A drone's round hull breathes through its side wall so that the barometer inside reads true; this part covers such an opening and keeps rain and spray off it. It sits in a recess whose flat floor is 187 mm from the hull's axis, in a wall of 196 mm radius. Measured from the top middle of that floor, the recess is 66 mm wide with R15 upper corners, and runs 49 mm down to the hull's lower edge, where it is open. Its sides splay outward at 30° and meet the floor in a 4.3 mm radius. Two 6 mm air holes lie 12 mm down and 10 mm either side, under a membrane 31 mm wide, 11 mm high and 0.3 mm thick. It lives outdoors in sun and carries no load; 1,200 are needed a year.

Air has to reach the holes while water has to run away from them, so the way in is at the foot. I mould the cover in ASA, which stands up to sunlight, and 1,200 a year pay for a simple tool.

The cover is a dish 3.3 mm thick that lines the recess with 0.05 mm left for glue. In its back is a channel 54 mm wide and 1.7 mm deep, open at the bottom. Spray would have to climb 34 mm to reach the holes, and whatever gets in drains by the same way. The channel clears the membrane by 1.4 mm. Its section, 54 × 1.7 = 92 mm², is more than the 57 mm² of the two holes, so it doesn't throttle them.

The floor is still 1.6 mm thick over the channel. The splayed sides release from the mould, and the foot is cut at 3° for the same reason.

The model, in FreeCAD:

```python
"""Vent cover. Air for the barometer enters at the foot, where rain drains, and passes a membrane in the wall high up.

The origin is on the hull's axis, 6 mm above the top of the recess's floor; x points out through the wall, z up.
"""

import math
import FreeCAD as App
import Part
from FreeCAD import Vector

BOND = 0.1  # for glue, both sides together: half of it on each
HULL_R = 196
HULL_BOTTOM = -55
VENT_W, VENT_TOP, VENT_CORNER, VENT_FLOOR, VENT_SLOPE, VENT_T = 66, -6, 15, 187, 30, 3.3
VENT_DUCT = 1.7


def sin(angle):
    return math.sin(math.radians(angle))


def cos(angle):
    return math.cos(math.radians(angle))


def tan(angle):
    return math.tan(math.radians(angle))


def rounded_rectangle(x, width, height, radius):
    """A wire across the x axis, centred 50 mm below the vent's top."""
    y, z = width / 2 - radius, height / 2 - radius
    corners = []
    for angle, cy, cz in ((0, y, z), (90, -y, z), (180, -y, -z), (270, y, -z)):
        corners.append([
            Vector(x, cy + radius * cos(a), VENT_TOP - 50 + cz + radius * sin(a))
            for a in (angle, angle + 45, angle + 90)
        ])
    edges = []
    for corner, following in zip(corners, corners[1:] + corners[:1]):
        edges.append(Part.Arc(*corner).toShape())
        edges.append(Part.LineSegment(corner[2], following[0]).toShape())
    return Part.Wire(edges)


def tapered_block(x, width, height, radius, amount, taper):
    """A rounded rectangle extruded along +x, narrowing by the taper angle."""
    inset = amount * tan(taper)
    return Part.makeLoft([
        rounded_rectangle(x, width, height, radius),
        rounded_rectangle(x + amount, width - 2 * inset, height - 2 * inset, radius - inset),
    ], True, True)


def vent_niche(grow):
    """The arched niche in the wall at +x, open downward."""
    wider = grow * tan((90 - VENT_SLOPE) / 2)
    floor = VENT_FLOOR - grow
    niche = tapered_block(floor, VENT_W + 2 * wider, 100 + 2 * wider, VENT_CORNER + wider, 14, -VENT_SLOPE)
    floor_edges = [e for e in niche.Edges if abs(e.CenterOfMass.x - floor) < 0.01]
    return niche.makeFillet(VENT_T + 1 + grow, floor_edges)


hull = Part.makeCylinder(HULL_R, 300, Vector(0, 0, -150))
hull.rotate(Vector(0, 0, 0), Vector(0, 0, 1), 180)  # seam away from the vent

above_foot = Part.makeBox(100, 100, 100, Vector(-50, -50, 0))
above_foot = above_foot.transformed(
    App.Placement(Vector(HULL_R, 0, HULL_BOTTOM), App.Rotation(Vector(0, 1, 0), 3)).toMatrix()
)

duct = tapered_block(VENT_FLOOR, VENT_W - 12, 88, VENT_CORNER - 6, VENT_DUCT, 5)

cover = vent_niche(-BOND / 2).common(hull).common(above_foot)
cover = cover.cut(vent_niche(-VENT_T))
cover = cover.cut(duct)

result = cover
Part.show(result)
```
